Sixteen hundred of these a year, four to a lifter, carry a round handrail above the frame's arms. The rail is steel tube of 30 mm outside diameter, its axis 34 mm above the flat top of a 50 mm square steel tube with 6 mm corner radii, which it crosses at a slant. Neither joint may work loose, and one post may have to take an operator's whole push of 250 N, sideways at the rail's axis.

Strength asks little here: 250 N × 34 mm is 8.5 N m, which makes under 6 MPa in a 25 mm bar. I weld both ends, so room for the welds sets the diameter. The square tube has 38 mm of flat between its corner radii, so a 25 mm post leaves 6.5 mm on each side for a 4 mm fillet.

I saw the post from round S235 bar and mill a 30 mm cope across its top, centred 34 mm above the foot. The rail then sits at its height without a spacer, with 19 mm of post under it, and the weld has a close seam to follow. Since the bar is round, the post can be turned to suit the rail's slant before it is tacked, and one piece serves all four corners.

The model, in FreeCAD:

```python
"""Rail post."""

import FreeCAD as App
import Part
from FreeCAD import Vector

TUBE = 50
FRAME_Z = 85
FRAME_TOP = FRAME_Z + TUBE / 2
RAIL_D = 30
RAIL_Z = 144
POST_D = 25
RIGHT = Vector(1, 0, 0)

post = Part.makeCylinder(POST_D / 2, RAIL_Z - FRAME_TOP)
rail = Part.makeCylinder(RAIL_D / 2, 2 * POST_D, Vector(-POST_D, 0, RAIL_Z - FRAME_TOP), RIGHT)

result = post.cut(rail)
Part.show(result)
```
